The lid on a patrol robot's camera head has to keep rain off the electronics beneath it, and it is opened now and then.
- Head: 98 mm square outside, corner radius 8. Its top rim is a flat ledge 7 mm wide, with a tab of 7 mm radius round each screw.
- Screws: four M3, on the two centrelines, 41 mm from the middle.
- Lid: a recess 2 mm deep inside an edge 1.5 mm wide. Round each screw a 7 mm land is left standing, which meets the head's ledge.
- The lid is nylon, so the seal must close without much force.
- Sun on a black lid, frost, standing water. 50 a year.

The lands set the gap at 2 mm however hard the screws are tightened. I fill it with 3 mm closed-cell EPDM foam. A third of squeeze closes small unevenness, yet presses lightly enough not to bow a nylon lid. Closed cells don't soak up standing water.

The ring is 5 mm wide. It starts 2 mm in from the head's outside, which leaves 0.5 mm to the lid's edge, and ends flush with the ledge's inner side. At each screw it widens into the ledge's tab, with a 7.4 mm hole that slips over the land. So the foam passes on both sides of each screw, and the four lands hold it in place during fitting.

At this number it is cut by laser from sheet, with no cutting die to pay for.

The model, in OpenSCAD:

```openscad
// Cap gasket.

$fn = 96;

MAST_W = 98;
MAST_R = 8;
CAP_RIM = 1.5;
CAP_LEDGE = 7;
CAP_PCD = 82;
CAP_LAND = 7;
CAP_GASKET_FREE = 3;

module at_cap_screws() {
    for (k = [0:3])
        rotate(k * 90)
            translate([CAP_PCD / 2, 0])
                children();
}

module mast_sketch(inset = 0, wide = MAST_W) {
    offset(r = MAST_R - inset)
        square(wide - 2 * MAST_R, center = true);
}

// The ledge on which the cap seals, with a tab for each screw.
module cap_seat_sketch(inset) {
    difference() {
        mast_sketch(inset);
        difference() {
            mast_sketch(CAP_LEDGE);
            at_cap_screws() circle(r = CAP_LAND);
        }
    }
}

linear_extrude(height = CAP_GASKET_FREE)
    difference() {
        cap_seat_sketch(CAP_RIM + 0.5);
        at_cap_screws() circle(d = CAP_LAND + 0.4);
    }
```
